- Turns a servo's motion into the swing of two parallel rods, in a hand-worn device. Thirty a year.
- Datum: the servo shaft's axis, z = 0 on the outer face of the servo's horn, z away from the servo.
- Horn: a nylon cross 1.3 mm thick with arms 2.4 mm wide. The long arm reaches 10 mm, the tail 6 mm and the side arms 4.2 mm. Its hub is 5.4 mm across and runs back to z = −3.3. An M1.6 screw goes down the axis into the shaft.
- The servo's collar ends at z = −3.6.
- Rod joints: two 4 mm balls, 35 mm from the axis, at z = −7.1 and 9.9. Each has an M2 stud 4 mm long, whose flange seats 4.2 mm from the ball's centre.
- The rods' sockets swing 50° to each side at the balls.
- Torque 0.157 N m, both ways, with no play at the horn.

Play at the horn would show up 35 mm out, so the drive fit matters more than strength. The torque alone bends the arm with under 3 MPa where the horn ends.

I print it in PLA on one flank, with the layers along the arm and the cross boss. The horn's slot is then milled to 2.36 mm, so the 2.4 mm arm and tail press in with 0.04 mm of interference. Hub and side arms have 0.15 mm of clearance and carry no torque. Under the screw's head 1.8 mm of plastic is left.

The arm tapers from 9 mm wide and 4.8 mm thick at the root to a boss 4.7 mm across on a 3.4 mm neck. The boss narrows to 4 mm at its ends, to make room for the swinging sockets. It is 8.6 mm long, which puts the balls 17 mm apart. One 1.7 mm hole drilled right through takes both studs, which form their own threads and stop 0.6 mm from each other.

The model, in CadQuery:

```python
"""Crank. Its arm points FLANK degrees below x, so that one flank lies level on the printer's bed.

Here z = 0 is the middle of the root's thickness; the horn's outer face, the brief's datum, lies at z = 0.1.
"""

import math
import cadquery as cq

CRANK_L = 35
CRANK_OUT, ELBOW_SET = 8.8, 1.5  # from the front of the servo's mounting ears, where COLLAR_Z and SPLINE_Z start too, to the middle of the crank's root, and on to the middle of its cross boss
M16_HEAD = (3.2, 1.3)
M2_PILOT, M16_PRINTED = 1.7, 2  # a stud forms its own thread in the pilot; an M1.6 passes the printed hole
LEAD_IN, HEAD_PLAY = 0.3, 0.15
COLLAR_Z = 5.3
SPLINE_Z = 7.6
ROOT_D, ROOT_T, NECK_T, ARM_EDGE = 9, 4.8, 3.4, 0.4
TAPER_FROM, TAPER_TO = 4, 32
BOSS_L, BOSS_D, BOSS_END_D = 8.6, 4.7, 4
FLANK = math.degrees(math.asin((ROOT_D - BOSS_D) / 2 / CRANK_L))
HORN_HUB = 5.4
HORN_ARM = 10
HORN_TAIL = 6
HORN_W = 2.4
HORN_T = 1.3
HORN_Z = (COLLAR_Z + 0.3 - CRANK_OUT, SPLINE_Z + HORN_T - CRANK_OUT)
POCKET_PLAY, POCKET_LEAD, HEAD_SINK = 0.15, 15, 0.5  # round the horn's hub and side arms, which carry no torque
HORN_GRIP = 0.04  # interference of the horn's long arm and tail in the crank's milled slot, so that they drive it without play
DRIVE_SLOT = (HORN_ARM + HORN_TAIL + 2 * POCKET_PLAY, HORN_W - HORN_GRIP)
ARM_MIDDLE = (HORN_ARM - HORN_TAIL) / 2


def cross_boss(diameter, waist):
    """The barrel that carries two balls, about z, still without their pilot hole."""
    end, rim = BOSS_L / 2, BOSS_END_D / 2
    drop, rise = diameter / 2 - rim, end - waist / 2
    radius = (drop**2 + rise**2) / (2 * drop)  # of the arc that leaves the waist along z and ends at the rim
    half_angle = math.asin(rise / radius) / 2
    x = diameter / 2 - radius * (1 - math.cos(half_angle))
    z = waist / 2 + radius * math.sin(half_angle)
    return (
        cq.Workplane("XZ")
        .moveTo(0, -end)
        .lineTo(rim, -end)
        .threePointArc((x, -z), (diameter / 2, -waist / 2))
        .lineTo(diameter / 2, waist / 2)
        .threePointArc((x, z), (rim, end))
        .lineTo(0, end)
        .close()
        .revolve(360, (0, 0), (0, 1))
    )


# the arm is built along x and turned at the end
root, tip = ROOT_D / 2, BOSS_D / 2
sin, cos = math.sin(math.radians(FLANK)), math.cos(math.radians(FLANK))
outline = (
    cq.Workplane("XY")
    .moveTo(root * sin, root * cos)
    .threePointArc((-root, 0), (root * sin, -root * cos))
    .lineTo(CRANK_L + tip * sin, -tip * cos)
    .threePointArc((CRANK_L + tip, 0), (CRANK_L + tip * sin, tip * cos))
    .close()
    .extrude(ROOT_T, both=True)
)
stations = [(-ROOT_D, 0, ROOT_T), (TAPER_FROM, 0, ROOT_T), (TAPER_TO, ELBOW_SET, NECK_T), (CRANK_L + BOSS_D, ELBOW_SET, NECK_T)]
side = (
    cq.Workplane("XZ")
    .polyline([(x, z - t / 2) for x, z, t in stations] + [(x, z + t / 2) for x, z, t in stations[::-1]])
    .close()
    .extrude(ROOT_D, both=True)
)
end, bore = BOSS_L / 2, M2_PILOT / 2
pilot = (
    cq.Workplane("XZ")
    .polyline([(0, -end), (bore + LEAD_IN, -end), (bore, LEAD_IN - end), (bore, end - LEAD_IN), (bore + LEAD_IN, end), (0, end)])
    .close()
    .revolve(360, (0, 0), (0, 1))
)
crank = (
    outline.intersect(side)
    .edges("not (|Y or |Z)")
    .chamfer(ARM_EDGE)
    .union(cross_boss(BOSS_D, NECK_T - 2 * ARM_EDGE).translate((CRANK_L, 0, ELBOW_SET)))
    .cut(pilot.translate((CRANK_L, 0, ELBOW_SET)))
)

# the horn's pocket, open at both flanks and at the root's end
hub = cq.Workplane("XY", origin=(0, 0, HORN_Z[1])).circle(HORN_HUB / 2 + POCKET_PLAY).extrude(-ROOT_T)
side_arms = cq.Workplane("XY", origin=(0, 0, HORN_Z[1])).rect(HORN_W + 2 * POCKET_PLAY, 2 * ROOT_D).extrude(-ROOT_T)
drive = cq.Workplane("XY", origin=(ARM_MIDDLE, 0, HORN_Z[1])).slot2D(*DRIVE_SLOT).extrude(-ROOT_T)
lead = (
    cq.Workplane(cq.Plane((ARM_MIDDLE, 0, HORN_Z[1] - HORN_T), (1, 0, 0), (0, 0, -1)))
    .slot2D(*DRIVE_SLOT)
    .extrude(HORN_T, taper=-POCKET_LEAD)
)
crank = crank.cut(hub.union(side_arms).union(drive)).cut(lead)

crank = (
    crank.copyWorkplane(cq.Workplane(cq.Plane((0, 0, -ROOT_T / 2), (1, 0, 0), (0, 0, -1))))
    .cskHole(HORN_HUB, HORN_HUB + 2 * (POCKET_PLAY + LEAD_IN), 90, depth=1)
    .copyWorkplane(cq.Workplane("XY", origin=(0, 0, ROOT_T / 2)))
    .cboreHole(M16_PRINTED, M16_HEAD[0] + 2 * HEAD_PLAY, HEAD_SINK)
)

result = crank.rotate((0, 0, 0), (0, 0, 1), -FLANK)
```
